- One of two uprights that carry a router's bridge above its bed. Use: 400 a year.
- Datum: the middle of the front edge of its seat on the bed. The beam's seat is 395 mm up.
- Bed: four M12 screws from below, 36 mm to each side, 25 and 135 mm back; 10 mm pins 36 mm to each side, 80 mm back.
- Beam: four M12 screws from below, 72 mm to each side, 25 and 135 mm back; 10 mm pins 72 mm to each side, 80 mm back, their holes reamed through flange and beam together once the beam is set square and bolted down.
- A moving guard passes 64 mm from the middle plane, up to 258 mm high.
- A 36 mm cable way runs through, 3 mm left and 110 mm back. Leads are laid from the front, behind a cover with six M4 screws, 51 mm to each side, 12, 182 and 352 mm up.
- An oil pump on the left side of the left-hand column, away from the guard: two M5 screws, 140 mm up, 32 and 116 mm back.
- Loads: 1.5 kN down, 350 N fore and aft at the top. Coolant mist.

The guard limits the shaft's width and the beam's screws lie outside it. So the column is a narrow box, 121 mm wide and 158 mm deep, with a 184 mm flange on top. The flange is 24 mm thick and starts 371 mm up, well above the guard.

Grey iron is sand-cast, which forms box, flange and cable space together. The box opens to the front: the pocket draws from the mould without a core, and leads can be laid in by hand. The back wall is 14 mm, the side walls 13 to 18 mm with draft.

The section's second moment is about 15 x 10⁶ mm⁴. With 350 N at the top it bends 350 x 395³ / (3 x 110,000 x 15 x 10⁶) = 0.004 mm.

The foot is 35 mm thick, for 24 mm of M12 thread. Only the two ends and the bolt seats under the flange are milled.

The part in build123d (millimetres):

```python
"""Column. The origin is the brief's datum; y is up and z looks to the front.
So BACK here means toward the beam, FRONT toward the bed, and UP out of the open front."""

from itertools import product as combinations
from build123d import *

RIGHT = (1, 0, 0)
BACK = (0, 1, 0)
FRONT = (0, -1, 0)
UP = (0, 0, 1)
ADD, CUT, KEEP = Mode.ADD, Mode.SUBTRACT, Mode.INTERSECT


def both(half, middle=0):
    return (middle - half, middle + half)


def grid(xs, ys, zs):
    """Every point with one of these x, y and z."""
    return list(combinations(*(v if isinstance(v, tuple) else (v,) for v in (xs, ys, zs))))


def moved(points, x=None, y=None, z=None):
    """The same pattern on another face."""
    return [tuple(old if new is None else new for old, new in zip(p, (x, y, z))) for p in points]


def carried(points, source, target):
    """A pattern of one frame, as the mating piece's frame sees it."""
    return [tuple(round(v, 4) for v in (target.inverse() * source * Pos(p)).position) for p in points]


PITCH = {3: 0.5, 4: 0.7, 5: 0.8, 6: 1, 8: 1.25, 10: 1.5, 12: 1.75, 16: 2}
CLEAR = {3: 3.4, 4: 4.5, 5: 5.5, 6: 6.6, 8: 9, 12: 13.5}
DOWEL = 10
DOWEL_LENGTH = 30
DRAFT = 1
COLUMN_HALF, COLUMN_HEIGHT, COLUMN_DEPTH, COLUMN_WALL, COLUMN_FLANGE, FLANGE_HALF, FLANGE_ROOT = 60.5, 395, 158, 14, 24, 92, 62
COLUMN_BOLTS = grid(both(36), 0, both(55, -80))
FLANGE_BOLTS = grid(both(72), COLUMN_HEIGHT, both(55, -80))
COLUMN_DOWELS = grid(both(36), 0, -80)
FLANGE_PINS = grid(both(72), COLUMN_HEIGHT, -80)
CABLE_WAY, COLUMN_WAY = 36, [(-3, 0, -110)]
COLUMN_SCREWS = grid(both(51), (12, 182, 352), 0)
OIL_PUMP = Location(Plane((-COLUMN_HALF, 120, COLUMN_WALL - COLUMN_DEPTH))) * Rot(0, DRAFT, 0) * Pos(0, 0, 70)
PUMP_SCREWS = grid(0, 20, both(42))


def box(xs, ys, zs, mode=ADD):
    with Locations((sum(xs) / 2, sum(ys) / 2, sum(zs) / 2)):
        Box(abs(xs[1] - xs[0]), abs(ys[1] - ys[0]), abs(zs[1] - zs[0]), mode=mode)


def facing(point, way):
    """A place at a point, with its z along way."""
    return Location(Plane(point, x_dir=BACK if abs(way[0]) > 0.9 else RIGHT, z_dir=way))


def posts(points, way, d, height, mode=ADD):
    """Cylinders that stand on the points."""
    with Locations([facing(p, way) for p in points]):
        Cylinder(d / 2, height, align=(Align.CENTER, Align.CENTER, Align.MIN), mode=mode)


def holes(points, way, d, depth):
    """Holes in a face that looks along way."""
    posts(points, tuple(-v for v in way), d, depth, CUT)


def blind(points, way, d, depth, pilot, further):
    """A finished hole over a deeper pilot with the drill's point."""
    section = [(0, 0), (d / 2, 0), (d / 2, -depth), (pilot / 2, -depth), (pilot / 2, -depth - further), (0, -depth - further - 0.3 * pilot)]
    tool = revolve(Plane.XZ * outline(section), Axis.Z, mode=Mode.PRIVATE)
    with Locations([facing(p, way) for p in points]):
        add(tool, mode=CUT)


def tapped(points, way, d, depth):
    blind(points, way, d, depth, round(d - PITCH[d] + 0.01, 1), 3 * PITCH[d])


def reamed(points, way, pin=DOWEL_LENGTH / 2):
    blind(points, way, DOWEL, pin + 1, DOWEL - 0.2, 0.1)


def outline(points, radius=0):
    with BuildSketch(mode=Mode.PRIVATE) as sketch:
        with BuildLine():
            Polyline(*points, close=True)
        make_face()
        if radius:
            fillet(sketch.vertices(), radius)
    return sketch.sketch


def oblong(us, vs, radius=0):
    return outline([(us[0], vs[0]), (us[1], vs[0]), (us[1], vs[1]), (us[0], vs[1])], radius)


def drafted(sketch, wide, narrow, mode=ADD, blend=0):
    """A cast wall or pocket: the sketch lies at z = wide and draws in toward z = narrow, where its edge is blended."""
    with BuildPart(mode=Mode.PRIVATE) as tool:
        extrude(sketch, abs(narrow - wide), dir=UP)
        draft(tool.faces().filter_by(Axis.Z, reverse=True), Plane.XY, DRAFT)
        if blend:
            fillet(tool.faces().sort_by(Axis.Z)[-1].edges(), blend)
    add(Pos(0, 0, wide) * (tool.part if narrow > wide else tool.part.mirror(Plane.XY)), mode=mode)


def column_casting():
    """A box that opens to the front, under a flange for the beam. y is up."""
    stock, parting = 5, COLUMN_WALL - COLUMN_DEPTH
    shaft = oblong(both(COLUMN_HALF), (-stock, COLUMN_HEIGHT), 4)
    flange = oblong(both(FLANGE_HALF), (COLUMN_HEIGHT - COLUMN_FLANGE - stock, COLUMN_HEIGHT + stock), 4)
    with BuildPart() as column:
        for sketch, front in ((shaft, 0), (flange, 8)):
            drafted(sketch, parting, front)
            drafted(sketch, parting, -COLUMN_DEPTH)
        drafted(oblong(both(45), (35, COLUMN_HEIGHT - 34), 12), 0, parting, CUT, blend=5)
    return column.part


seat = COLUMN_HEIGHT - COLUMN_FLANGE
with BuildPart() as column:
    add(column_casting())
    box(both(100), (0, COLUMN_HEIGHT), both(200), KEEP)
    for side in both(1):
        box((side * FLANGE_ROOT, side * 100), (seat - 8, seat), both(200), CUT)
    tapped(COLUMN_BOLTS, FRONT, 12, 24)
    holes(FLANGE_BOLTS, BACK, CLEAR[12], COLUMN_FLANGE)
    reamed(COLUMN_DOWELS, FRONT)
    holes(FLANGE_PINS, BACK, DOWEL, COLUMN_FLANGE)
    for y, way in ((0, FRONT), (COLUMN_HEIGHT, BACK)):
        holes(moved(COLUMN_WAY, y=y), way, CABLE_WAY, 45)
    tapped(COLUMN_SCREWS, UP, 4, 9)
    holes(carried(moved(PUMP_SCREWS, x=-1), OIL_PUMP, Location()), tuple(-Plane(OIL_PUMP).x_dir), 5, 20)

result = column.part
```
